Two steel magnet plates turn together on a generator's shaft, with a fixed ring of coils between them. This piece keeps them apart.

- Plate spacing: 13.0 mm between inner faces, parallel, because only 1 mm of air separates the magnets from the coils on each side.
- Shaft: a 9.98 mm seat with two flats that drive both plates directly.
- Coil ring: 24 mm bore, standing still round this piece.
- Each plate has three puller holes whose inner edges lie 11.75 mm from the axis; they must stay open.
- Clamping: a nut squeezes plates and hub with about 1.7 kN, and the magnets attract each other with over 100 N.
- The piece must not carry magnetic flux from one plate to the other.
- Speed: up to 9,100 rpm.
- Quantity: 400 a year.

Steel could draw some of the magnets' flux away from the coils, so the hub is 6061 aluminium, turned from bar.

Its length is the 13.0 mm spacing, and the two faces are cut parallel, since any tilt shows up enlarged at the magnets. The outside is 20 mm. That leaves 2 mm to the fixed coil ring and 1.75 mm to the puller holes, and still gives the plates a broad seat. With 0.3 mm chamfers at every edge, each face has about 207 mm², so the nut's 1.7 kN presses with only 8 MPa.

The bore is a plain 10 mm round. The shaft's own flats drive the plates, so the hub has no torque to pass and needs no flats.

The part in CadQuery (millimetres):

```python
"""Rotor hub."""

import cadquery as cq

EDGE = 0.3
STATOR_T = 6
MAGNET_T = 3
AIR_GAP = 1
POCKET = 0.5
HUB_D = 20
ROTOR_SEAT_D = 10
HUB_L = STATOR_T + 2 * (AIR_GAP + MAGNET_T - POCKET)

result = (
    cq.Workplane("XY")
    .circle(HUB_D / 2)
    .circle(ROTOR_SEAT_D / 2)
    .extrude(HUB_L)
    .edges("%CIRCLE")
    .chamfer(EDGE)
)
```
